- Carries the two bushes of a prosthetic elbow's hinge, one on each side of the elbow body.
- Datum: the body's mid-plane.
- Elbow body: aluminium, 17 mm thick, with an 11 mm bore. The part is pressed in from one side and must stay fixed.
- A 4.1 mm slit in the middle of the body holds a hardened plate with an 11.1 mm bore, which this part locates.
- Bushes: 9 mm outside, pressed into each end; each reaches from 24.6 to 32.1 mm off the mid-plane.
- The elbow's plastic housing begins 30.7 mm off the mid-plane on each side.
- Load: 400 N across the axis at each bush.
- Volume: 1,000 a year, one per arm.

Each bush hangs outside the body, so the tube bends as a cantilever. From the body's face to the middle of the bush's seat is about 19 mm, and 400 N there gives 7.6 N m. With a 9 mm bore and 10.9 mm outside, the stress is about 112 MPa. 7075 aluminium carries that with a wall of only 1 mm.

The tube is turned, 61.2 mm long, which stops it 0.1 mm short of the housing on each side. The press seat is 11.05 mm, 0.05 mm over the bore. I don't run that diameter along the whole length, because the leading end would then be forced through the body for nearly 40 mm. The first 21 mm are relieved to 10.9 mm and slide through freely, and a 1 mm ramp leads into the seat. Both ends of the bore have a 0.3 mm chamfer to start the bushes.

CAD program (build123d, mm):

```python
"""Bearing tube."""

from build123d import *

LEAD = 0.3                             # lead-in chamfer on bores and shaft ends
BODY_W = 17
TUBE_D, TUBE_BORE, TUBE_HALF, PRESS = 11, 9, 30.6, 0.05


def half_section(points):
    """The (radius, z) half section of a turned piece. A third number makes the edge that ends there an arc of that radius."""
    with BuildSketch(Plane.XZ) as sketch:
        with BuildLine():
            for a, b in zip(points, points[1:] + points[:1]):
                RadiusArc(a[:2], b[:2], b[2]) if len(b) > 2 else Line(a[:2], b)
        make_face()
    return sketch.sketch


def steps(z, *lands, lead=(LEAD, LEAD), ramp=0):
    """The outside of a stepped shaft from z upward, by (diameter, z where it ends), with a lead-in at each end."""
    points = []
    for d, end in lands:
        points, z = points + [(d / 2, z + ramp * bool(points)), (d / 2, end)], end
    (r0, z0), (r1, z1) = points[0], points[-1]
    return [(r0 - lead[0], z0), (r0, z0 + lead[0]), *points[1:-1], (r1, z1 - lead[1]), (r1 - lead[1], z1)]


def bore(d, z0, z1, lead=LEAD):
    """The inside of a turned piece from z1 down to z0, with a lead-in at each end."""
    return [(d / 2 + lead, z1), (d / 2, z1 - lead), (d / 2, z0 + lead), (d / 2 + lead, z0)]


TUBE_OUTSIDE = steps(-TUBE_HALF, (TUBE_D - 0.1, -BODY_W / 2 - 1), (TUBE_D + PRESS, TUBE_HALF), lead=(0.2, 0.2), ramp=1)

with BuildPart() as tube:
    revolve(half_section(TUBE_OUTSIDE + bore(TUBE_BORE, -TUBE_HALF, TUBE_HALF)), Axis.Z)

result = tube.part
```
